The sheet-steel bench of a test station is held down at four points by M8 bolts that come up from below, each through a 9 mm hole in the 3 mm top wall of a steel rail. The part fills the 32 mm between that wall and the underside of the 1.5 mm bench sheet, takes the bolt, of which 17 mm stands above the wall, and bears its 15 kN of preload; no hole may be made in the sheet. The shop needs 160 a year.

With no hole allowed in the bench, the thread has to sit beneath it. This is a round steel boss welded to the sheet's underside, 32 long, so that it lands on the rail just as the sheet reaches its height.

The outside is 18, turned from 20 mm bar. Round the 9 mm hole that leaves 254 - 64 = 190 mm² of bearing face, and 15 kN press on it with 79 MPa, well within S235. The M8 thread runs right through: it is simple to drill and tap, and the bolt can't bottom. Its 17 mm of engagement is twice the diameter.

S235 welds to the sheet without trouble, and the boss is powder coated together with the bench, with the thread masked.

The model, in CadQuery:

```python
"""Bench boss."""

import cadquery as cq

SHEET = 1.5
BENCH_EDGE = 33.5

d = 18
bore = 8
length = BENCH_EDGE - SHEET

ring = cq.Workplane("XY").circle(d / 2).circle(bore / 2).extrude(length)

result = ring
```
